- Joins a 3.2 kg outdoor speaker to its ceiling or wall foot, and is the pivot on which the speaker is aimed.
- Datum: the pivot's centre, with the axis toward the foot.
- Socket on the speaker: a spherical seat of 15.05 mm radius about the datum. Its rim lies on a 45 degree cone that is 14.2 mm across at the datum's level. The speaker must tilt 45 degrees before anything touches that rim. A cup dished to the same radius presses on the ball with 1.9 kN.
- Foot: a boss tapped M8 x 1.25 right through, from 42 to 56.5 mm. The ceiling lies at 58.5 mm. An M8 jam nut 6.8 mm high tightens against the boss.
- Load: 250 N in any direction at the pivot, plus up to 8 N m through the clamped joint.
- Rain and sun.
- 20,000 a year.

The bending load decides the material. At the jam nut's face, 35.2 mm from the pivot, the moment is 250 x 0.0352 + 8 = 16.8 N m. The M8 thread root has a section modulus of 26.6 mm3, so it sees 630 MPa. Mild steel would bend. I use 23MnB4, hardened to 34 HRC, which yields near 940 MPa.

The ball is 30 mm, 0.05 mm smaller in radius than its seat. A 10 mm stem just reaches 45 degrees at the socket's rim.

Cold heading suits 20,000 a year: ball and shank are one piece, with no undercut along the axis. The stem tapers at 30.5 mm to a 7.2 mm blank for thread rolling. The thread runs from 35 to 54 mm, so it takes the whole nut, enters the foot by 12 mm and ends 4.5 mm short of the ceiling. Zinc and paint protect it.

The part in CadQuery (millimetres):

```python
"""Ball stud."""

import cadquery as cq

BALL_D, STEM_D, STEM_END = 30, 10, 30.5
STUD_D, STUD_BLANK, STUD_END, STUD_THREAD = 8, 7.2, 54, 19

stud = (
    cq.Workplane("XZ")
    .polyline([
        (0, 0),
        (STEM_D / 2, 0),
        (STEM_D / 2, STEM_END),
        (STUD_BLANK / 2, STEM_END + 2.5),
        (STUD_BLANK / 2, STUD_END - STUD_THREAD),
        (STUD_D / 2, STUD_END - STUD_THREAD),
        (STUD_D / 2, STUD_END),
        (0, STUD_END),
    ])
    .close()
    .revolve(360, (0, 0), (0, 1))
    .faces(">Z").edges().chamfer(0.7)
)

result = cq.Workplane("XY").sphere(BALL_D / 2).union(stud)
```
